Background: a drone's outer wing has thin plastic skins that need holding in shape between spar and aileron. This rib stands 960 mm from the aircraft's centre. Positions are in mm, y aft and z up from the chord line's origin at the wing root.

- Leading edge at y 3.3, trailing edge at y 164.3. Four-digit section, 12% thick, 3.5% camber at 40%, with each skin's outside set further out by 0.1 at the nose, 0.35 at the spar and 0.8 at the hinge web, which makes the trailing edge 2.2 thick. Skins 1.0 thick; leave 0.18 inside them.
- A 10 mm carbon spar passes at y 47, z 6.
- A 2 mm strip lies along the leading edge at z 0. Its own notch for the rib begins 9 mm behind the leading edge.
- The aileron's hinge web has its front face at y 120.7.
- Two 1.1 mm lamp wires pass at y 92, z 5.
- Air load at 3 g: 13 N, spread over the skins.
- Two per aircraft, 150 aircraft a year.

With only 13 N to carry, this rib is there for shape, so it can be light: 2 mm birch plywood, laser-cut.

The outline follows the skins' inside. It begins 6 mm behind the leading edge, and a notch 2.3 mm high and 3 mm deep lets it interlock with the strip, which holds the rib at its station while the glue sets. The rear end butts on the hinge web and so supports the aileron's hinge line.

The spar's hole is 10.3 mm, which leaves 0.15 mm all round for epoxy. The spar lies high enough in the section that only 2.7 mm of wood remains above it, and 4.6 mm below.

Behind the spar is a slot of 26 x 7 mm at y 92. It saves weight and passes the lamp wires, and its height leaves a rim of about 3.5 mm under each skin. Ahead of the spar a 5 mm hole saves a little more, and leaves over 4 mm of wood towards each skin; a larger one would fit, but would save next to nothing.

The model, in build123d:

```python
"""Wing rib 5, drawn flat: x is aft and y is up (the brief's y and z, from the same origin), and z runs along the span from the middle of the rib's thickness."""

import math
from collections import namedtuple
from build123d import *

SKIN = 1.0
EDGE = 1.0  # each skin's share of a trailing edge
SEAM = 0.095  # half the bond line between two half shells
BOND = 0.18
CUT_PLAY = 0.3
PLY, THICK_PLY = 2, 3
ROOT_X = 90
TIP_X = 1200
ROOT_CHORD = 239
TE_SWEEP = 4.9
WING_ROWS = [(x, le, ROOT_CHORD - (x - ROOT_X) * math.tan(math.radians(TE_SWEEP)), thick, camber) for x, le, thick, camber in (
    (ROOT_X, 0, 12, 3.5), (1060, 4, 12, 3.5), (1105, 7, 12, 3.5), (1135, 15, 12, 3.4), (1165, 37, 11.5, 3), (1184, 64, 10, 2), (1195, 96, 8, 1), (TIP_X, 122, 4, 0))]
Tube = namedtuple("Tube", "d bore y z start end seat", defaults=[None])
SPAR = Tube(16, 14, 62, 7.5, ROOT_X, 566, 16.03)
OUTER_SPAR = Tube(10, 8, 47, 6, 362, 1121)
SLEEVE = Tube(8, 6, 152, 6, ROOT_X, 206, 8.03)
WING_RIBS = {200: (28, 105, 178), 560: (23, 92, 128), 647: (23, 92, 124), 800: (23, 108), 960: (23, 92), 1119: (76,)}
RIB_RIM, WINDOW = 3.5, 26
RIB_NOSE = 6
STRIP_LAP = 9
PLUG_Y = 105
PLUG_Z = 8.5
PLUG_SIZE = (30, 12)
HINGE_GAP = 0.3
BEVEL = 36
ARM, ROD, HORN_T, HORN_Y = 14, 66, 2, 15
HORN_HOLE = (-10, 7.5)
BALL_WIDE = 3.6
SERVO = (35, 30, 10)
COVER = (56, 48)
COVER_MID = (-16, 7)
COVER_T = 1
SIDES = (1, -1)  # upper and lower skin, or the rib's two faces
X, Y, Z = Vector(1, 0, 0), Vector(0, 1, 0), Vector(0, 0, 1)


def at(origin, x=X, z=Z):
    return Location(Plane(Vector(origin), x, z))


def point(place, x=0.0, y=0.0, z=0.0):
    return (place * Pos(x, y, z)).position


def way(place, v):
    return point(place, *v) - place.position


def tan(degrees):
    return math.tan(math.radians(degrees))


def rib_at(x):
    return at((x, 0, 0), Y, X)


def row_at(rows, x):
    """The row at x, on curves through the given rows that never overshoot them."""
    k = max(min(sum(r[0] <= x for r in rows), len(rows) - 1), 1) - 1
    rates = [[(v - u) / (b[0] - a[0]) for u, v in zip(a, b)] for a, b in zip(rows, rows[1:])]
    slopes = [rates[0], *([2 * p * q / (p + q) if p * q > 0 else 0 for p, q in zip(a, b)] for a, b in zip(rates, rates[1:])), rates[-1]]
    h = rows[k + 1][0] - rows[k][0]
    t = (x - rows[k][0]) / h
    return [(1 + 2 * t) * (1 - t) ** 2 * a + t * (1 - t) ** 2 * h * p + t * t * (3 - 2 * t) * b + t * t * (t - 1) * h * q
            for a, b, p, q in zip(rows[k], rows[k + 1], slopes[k], slopes[k + 1])]


def curve(points, tangents=None):
    return Edge.make_spline([Vector(p) for p in points], tangents, parameters=list(range(len(points))), scale=False)


def lines(*points):
    return [Edge.make_line(a, b) for a, b in zip(points, points[1:])]


def steps(start, end, count):
    return [start + (end - start) * k / count for k in range(count + 1)]


def naca(rows, x, side, wall):
    """Points (y, distance from the chord) on one side of a NACA four-digit section, nose first, to one wall short of the trailing edge."""
    _, le, te, thick, camber, *flare = row_at(rows, x)
    points = []
    for turn in steps(0, math.radians(150), 20):
        s = (1 - math.cos(turn)) / (1 - math.cos(math.radians(150)))
        half = 5 * thick * (0.2969 * s ** 0.5 - 0.126 * s - 0.3516 * s ** 2 + 0.2843 * s ** 3 - 0.1036 * s ** 4)
        mean = camber * (s * (0.8 - s) / 0.16 if s < 0.4 else (0.2 + 0.8 * s - s * s) / 0.36)
        blunt = s ** 0.5 * (EDGE * (0.3 + 0.7 * s) + (flare[side < 0] if flare else 0))
        points.append((le + s * (te - wall * s ** 8 - le), (half + side * mean) * (te - le) / 100 + blunt))
    return points


def foil(rows, x, side, wall=0.0):
    """Points (y, z) on the upper (1) or lower (-1) line of a section, wall inside the surface; the wall looks wider where the surface slopes along the span."""
    inboard, points, outboard = (naca(rows, x + k, side, wall) for k in (-0.5, 0, 0.5))
    turns = [math.pi / 2, *(math.atan2(b[1] - a[1], b[0] - a[0]) for a, b in zip(points, points[2:])), 0]
    deeps = [wall * math.hypot(1, (b[0] - a[0]) * math.sin(t) - (b[1] - a[1]) * math.cos(t)) for a, b, t in zip(inboard, outboard, turns)]
    le, nose = points[0][0], deeps[0]
    return [(max(y + nose * math.sin(t), le + nose + (y - le) / 3), side * (SEAM + max(z - deep * math.cos(t), z / 4))) for (y, z), t, deep in zip(points, turns, deeps)]


def height(rows, x, y, side, wall=0.0):
    return row_at(foil(rows, x, side, wall), y)[1]


def middle(rows, x, y):
    return (x, y, (height(rows, x, y, 1) + height(rows, x, y, -1)) / 2)


def foil_wire(rows, x, wall=0.0):
    upper, lower = ([(x, y, z) for y, z in foil(rows, x, side, wall)] for side in SIDES)
    points = [*lower[:0:-1], (*upper[0][:2], 0), *upper[1:]]
    return Wire([curve(points), *lines(points[-1], points[0])])


Flap = namedtuple("Flap", "rows side hinge strip length section station horn hole bay shaft rod throw")


def flap(rows, start, end, chord, side, station, hole, throw):
    def edge(x, ahead):
        y = row_at(rows, x)[2] - ahead
        return Vector(x, y, height(rows, x, y, side))

    a, b = edge(start, chord), edge(end, chord)
    bow = max(side * (edge(start + (end - start) * t, chord) - a - (b - a) * t).Z for t in steps(0, 1, 8))
    span = (b - a).normalized() * side
    hinge = at((a + b) / 2 + Z * side * (bow + 0.02), span, (Z - span * span.Z) * side)
    local = hinge.inverse()
    tail = point(local, *edge((start + end) / 2, 0))
    strip = hinge * Rot(math.degrees(math.atan2(tail.Z, tail.Y)), 0, 0)
    wide = round(math.hypot(tail.Y, tail.Z), 1)

    def far_skin(x, y):
        p = point(hinge, x, y)
        return point(local, p.X, p.Y, height(rows, p.X, p.Y, -side)).Z

    heel = point(strip.inverse() * hinge, 0, 5, far_skin(0, 5))
    deep = round(-heel.Z, 1)
    section = [(HINGE_GAP, 0), (wide, 0), (wide, -2 * EDGE), (round(HINGE_GAP + deep * tan(BEVEL), 1), -deep)]
    under = Vector(0, wide - section[3][0], deep - 2 * EDGE).normalized()
    horn = strip * at((station, HORN_Y, -deep + (HORN_Y - section[3][0]) * under.Z / under.Y), under, -X)
    eye = point(local * horn, *hole)

    def servo(y):
        """The servo's shaft at y: its cover lies along the far skin, just sunk."""
        front, rear = (y + COVER_MID[1] + k * COVER[1] / 2 for k in (-1, 1))
        slope = (far_skin(station, rear) - far_skin(station, front)) / COVER[1]
        level = max(far_skin(station + COVER_MID[0] + i * COVER[0] / 2, v) - slope * (v - y) for i in (-1, 0, 1) for v in steps(front, rear, 2))
        return Pos(station, y, level + 0.2 + COVER_T + SERVO[2] / 2) * Rot(math.degrees(math.atan(slope)), 0, 0)

    y, z = eye.Y - ROD, servo(eye.Y - ROD).position.Z
    y = eye.Y - math.sqrt(ROD ** 2 - (eye.Z - z + ARM) ** 2)
    bay = at((station, y, z), X, way(servo(y), Z))
    tip = Vector(station, y, z - ARM)
    rod = at(tip + X * (HORN_T + BALL_WIDE) / 2, X, X.cross(eye - tip))
    return Flap(rows, side, hinge, strip, round((b - a).length), section, station, horn, hole, hinge * bay, hinge * at((station, y, z), X, -Y), hinge * rod, throw)


AILERON = flap(WING_ROWS, 650, 1112, 40, 1, -150, HORN_HOLE, 20)


def web_place(f):
    return f.hinge * at((0, -2 * HINGE_GAP - THICK_PLY / 2, 0), X, -Y)


def web_front(f, x):
    """The y of the hinge web's front face at station x."""
    p, span = point(web_place(f), 0, 0, THICK_PLY / 2), way(f.hinge, X)
    return p.Y + (x - p.X) * span.Y / span.X


def flat(sketch, thickness):
    with BuildPart() as piece:
        extrude(sketch, amount=thickness / 2, both=True)
    return piece.part


def foil_face(rows, x):
    return Face(foil_wire(rows, x, SKIN + BOND).moved(rib_at(x).inverse()))


def box_2d(x0, x1, y0, y1, radius=0.0, mode=Mode.ADD):
    """A rectangle between its edges, in the sketch at hand."""
    with Locations(((x0 + x1) / 2, (y0 + y1) / 2)):
        if radius:
            RectangleRounded(abs(x1 - x0), abs(y1 - y0), radius, mode=mode)
        else:
            Rectangle(abs(x1 - x0), abs(y1 - y0), mode=mode)


def rib(rows, x, thickness, windows=(), holes=(), f=None, plug=False, lapped=False):
    """A rib at station x: it butts on the hinge web of flap f, or ends short of the thin trailing edge."""
    thin = x + thickness / 2
    _, le, te, *_ = row_at(rows, thin)
    end = min(web_front(f, x + k * thickness / 2) for k in SIDES) - 0.03 if f else te - 20
    with BuildSketch() as outline:
        add(foil_face(rows, thin))
        box_2d(le + (RIB_NOSE if lapped else 3), end, -40, 40, mode=Mode.INTERSECT)
        if lapped:
            box_2d(le, le + STRIP_LAP, -(PLY + CUT_PLAY) / 2, (PLY + CUT_PLAY) / 2, mode=Mode.SUBTRACT)
        for y, z, d in holes:
            with Locations((y, z)):
                Circle(d / 2, mode=Mode.SUBTRACT)
        for y in windows:
            ends = [middle(rows, thin, y + k * WINDOW / 4) for k in (-1, 1)]
            deep = round(2 * min(height(rows, thin, p[1], 1, SKIN) - p[2] for p in ends) - 2 * RIB_RIM)
            with Locations(middle(rows, thin, y)[1:]):
                if y - le < 30 or deep < 5:
                    Circle(max(deep, 3) / 2, mode=Mode.SUBTRACT)
                else:
                    SlotOverall(WINDOW, deep, rotation=round(math.degrees(math.atan2(ends[1][2] - ends[0][2], WINDOW / 2))), mode=Mode.SUBTRACT)
        if plug:
            with Locations((PLUG_Y, PLUG_Z)):
                RectangleRounded(PLUG_SIZE[0] + CUT_PLAY, PLUG_SIZE[1] + CUT_PLAY, 2, mode=Mode.SUBTRACT)
    return flat(outline.sketch, thickness)


def passing(x, *tubes, reamed=False):
    """The holes for those tubes that reach station x."""
    return [(t.y, t.z, t.seat if reamed else t.d + CUT_PLAY) for t in tubes if t.start <= x <= t.end]


WING_SEATS = passing(ROOT_X, SPAR, SLEEVE, reamed=True)
number = 5

x = list(WING_RIBS)[number - 1]
holes = WING_SEATS if number == 1 else passing(x, SPAR, OUTER_SPAR)

result = rib(WING_ROWS, x, PLY, WING_RIBS[x], holes, AILERON if number in (4, 5) else None, lapped=number < 6)
```
